A robot's corrugated tool hose, 54 mm outside, rubs on the arm as it moves. We want five sacrificial rings along it that touch first. Each ring should stand at least 5 mm proud of the hose, stay where it is put, and be replaceable without pulling the hose off.

So a ring comes in two pieces, and this note is for one of them. They are to be joined with 2.9 x 13 tapping screws. The ring has to slide over edges and pads without catching. Loads are light: the hose's own weight and some drag, in dust and oil mist. Ten pieces go on each robot, which makes 12,000 a year. Aim for one tool, not two.

At 12,000 a year moulding is the clear choice, and one cavity shape is enough if the two halves are identical. Each half has a lug on either side, 63 mm apart. One lug has a 3.2 mm clearance hole, the other a 2.2 mm pilot hole. Turn one half over and each screw finds its thread. The lugs are 7 mm high, so a 13 mm screw bites about 6 mm.

The material is PA6-GF30. The ring is 26 mm wide with a crowned outside about 65.5 mm across, so it stands nearly 6 mm proud and its crown rides over edges. At the sides the lugs reach 3 mm further. A plain round lug would catch there, as its flank starts at about 78° to the hose. So each lug has a ramp fore and aft, 7 mm high like the lug, that falls from its crest at about 32° to the hose and runs out in the crown, some 4 mm short of the ring's rims. The inside follows the crown, which keeps the wall near 3 mm; under the ramps it grows to 5 mm at most.

Only two narrow lips touch the hose. Their bore is 53.4 mm, 0.6 mm under the hose, and the screws draw them into the corrugation so that the ring can't wander. Room is cut above the clearance lug for the screw's head.

CAD program (build123d, mm):

```python
"""Wear ring half."""

import math
from functools import cache
from build123d import *

X, Y, Z = Vector(1, 0, 0), Vector(0, 1, 0), Vector(0, 0, 1)
HOSE_D = 54
HOSE_SQUEEZE = 0.6  # the shut ring's lips are this much narrower than the hose


def frame(at, out, along=None):
    """A plane at a point, with z along out."""
    return Plane(origin=at, x_dir=along or (Y if abs(Vector(out).X) > 0.99 else X), z_dir=out)


def pair(at, along, apart):
    return [at + along * (s * apart / 2) for s in (-1, 1)]


def corners(points):
    """Each corner of a closed outline as its points: one if sharp, two if chamfered (a negative third size), three if rounded."""
    out = []
    for k, (u, v, *size) in enumerate(points):
        here = Vector(u, v)
        if not size or not size[0]:
            out.append([here])
            continue
        a, b = ((Vector(*points[j % len(points)][:2]) - here).normalized() for j in (k - 1, k + 1))
        half, r = math.radians(a.get_angle(b)) / 2, size[0]
        run = -r if r < 0 else r / math.tan(half)
        middle = [here + (a + b).normalized() * (r / math.sin(half) - r)] if r > 0 else []
        out.append([here + a * run, *middle, here + b * run])
    return out


def sketch(points, plane=Plane.XY):
    """The face within an outline of corners (u, v), (u, v, radius) or (u, v, -chamfer)."""
    spots = [[plane.from_local_coords(p) for p in corner] for corner in corners(points)]
    edges = []
    for here, there in zip(spots, spots[1:] + spots[:1]):
        if len(here) > 1:
            edges.append(Edge.make_three_point_arc(*here) if len(here) == 3 else Edge.make_line(*here))
        if (there[0] - here[-1]).length > 1e-6:
            edges.append(Edge.make_line(here[-1], there[0]))
    return Face(Wire(edges))


def box_of(u0, u1, v0, v1, r=0):
    return [(u0, v0, r), (u1, v0, r), (u1, v1, r), (u0, v1, r)]


def turned(outline, at=(0, 0, 0), out=Z, seam=None):
    """An outline of (radius, height) revolved about out."""
    plane = frame(at, out, seam)
    return Solid.revolve(sketch(outline, Plane(plane.origin, plane.x_dir, -plane.y_dir)), 360, Axis(plane.origin, plane.z_dir))


def rod(d, z0, z1, at=(0, 0, 0), out=Z, bore=0):
    return turned(box_of(bore / 2, d / 2, z0, z1), at, out)


def prism(points, plane, z0, z1):
    return Solid.extrude(sketch(points, plane.offset(z0)), plane.z_dir * (z1 - z0))


RING_R, RING_WIDTH, RING_SCREWS = 34, 26, 63
UPPER = (box_of(-100, 100, -100, 100), Plane.XY, 0, 100)
RING_LUG, RING_BORE = 7, HOSE_D - HOSE_SQUEEZE  # the rings' two lips are screwed down into the hose's corrugation, which is drawn smooth


def ring_core():
    w, r = RING_WIDTH / 2, RING_BORE / 2
    clear, pilot = pair(Vector(), Y, RING_SCREWS)
    hollow = turned([(0, -w - 1), (r, -w - 1), (r, 2.5 - w), (r + 1, 3.5 - w), (RING_R - 2, 0, 22), (r + 1, w - 3.5), (r, w - 2.5), (r, w + 1), (0, w + 1)], out=X, seam=-Z)
    bosses = [turned([(0, 0), (4.1, 0), (4.6, RING_R), (0, RING_R)], p) for p in (clear, pilot)]
    return [(hollow & prism(*UPPER)) - bosses, rod(3.2, 0, RING_LUG, clear), rod(2.2, 0, RING_LUG, pilot)]


@cache
def make_ring_half():
    w, r = RING_WIDTH / 2, RING_BORE / 2
    with BuildPart() as half:
        add(turned([(0, -w), (r, -w), (r + 2.5, 0.2 - w, 1), (RING_R + 1.5, 0, 24), (r + 2.5, w - 0.2, 1), (r, w), (0, w)], out=X, seam=-Z) & prism(*UPPER))
        add(turned([(0, 1 - w), (r + 2.4, 1 - w), (RING_R + 2.5, 0, 3), (r + 2.4, w - 1), (0, w - 1)], out=X, seam=-Z) & prism(*UPPER[:3], RING_LUG))  # the lugs, which ramp fore and aft to slide over edges
        add(ring_core(), mode=Mode.SUBTRACT)
        add(turned([(0, RING_LUG), (3, RING_LUG), (3.5, RING_R), (0, RING_R)], Y * (-RING_SCREWS / 2)), mode=Mode.SUBTRACT)  # room for the screw's head
    return half.part


result = make_ring_half()
```
